Each sputter target in a small vacuum coater needs an earthed shield round it, so that the plasma burns on the target's face and not on the copper holder.

Heights are from the base plate's top, on the target's axis.

- An earthed ring carries an M66 x 1 outside thread from 9 to 22 mm. A lock ring 3 mm high sits on its shoulder at 7 mm, and can be screwed up to jam the shield.
- The holder is 54 mm across, and its rim ends at 28.3 mm.
- Targets are 50.8 mm across and 0.1 to 6 mm thick. Their faces lie at 27.3 to 33.2 mm.
- The shield must stand 1.5 to 3 mm above any target, and never closer than 1.5 mm to the copper rim.
- Magnets under the target must keep their field.
- Room: 88 mm across, up to a shutter at 44 mm.
- It meets argon and oxygen plasma, and is taken off by hand to be scoured.
- 60 a year.

The gap has to suit targets from 0.1 to 6 mm, so the shield is a cap that screws up and down on the ring. It is turned from 304, which stands scouring and doesn't draw the magnets' field aside. It is polished.

The mouth is 49 mm wide. It laps the target's edge by 0.9 mm all round, so the copper rim is hidden from above.

From the lower edge to the lip's underside is 20 mm. At its lowest the shield stands on the lock ring at 10 mm, which puts the lip at 30 mm, 1.7 mm above the copper rim. For a 6 mm target it is screwed up 5 mm, to 35 mm, and stands 1.8 mm above the face. Of its 10 mm of thread, more than 6 mm still hold there.

Above the thread the bore opens to 66.3 mm, so the ring's end can run in when the shield is low. The outside is 70 mm, and the outer edges are chamfered 0.5 mm for the hands that unscrew it.

The part in OpenSCAD (millimetres):

```openscad
// Anode shield. z = 0 is its lower edge, which stands 10 to 15 mm above the base plate's top.
// SHIELD_H and ANODE_H are the heights of its top and its lower edge above the plate at a middle setting.

$fn = 192;

SHIELD_D = 70;
SHIELD_H = 34;
SHIELD_WALL = 2;
SHIELD_MOUTH = 49;
ANODE_H = 12;
SHIELD_THREAD = SHIELD_D - 2 * SHIELD_WALL;
SHIELD_THREAD_L = 10;

// Revolves a profile of (diameter, z) about z.
module turned(profile) {
    rotate_extrude()
        polygon([for (p = profile) [p[0] / 2, p[1]]]);
}

height = SHIELD_H - ANODE_H;

turned([
    [SHIELD_THREAD, 0],
    [SHIELD_THREAD, SHIELD_THREAD_L],
    [SHIELD_THREAD + 0.3, SHIELD_THREAD_L],
    [SHIELD_THREAD + 0.3, height - SHIELD_WALL],
    [SHIELD_MOUTH, height - SHIELD_WALL],
    [SHIELD_MOUTH, height - 0.5],
    [SHIELD_MOUTH + 1, height],
    [SHIELD_D - 1, height],
    [SHIELD_D, height - 0.5],
    [SHIELD_D, 0.5],
    [SHIELD_D - 1, 0]
]);
```
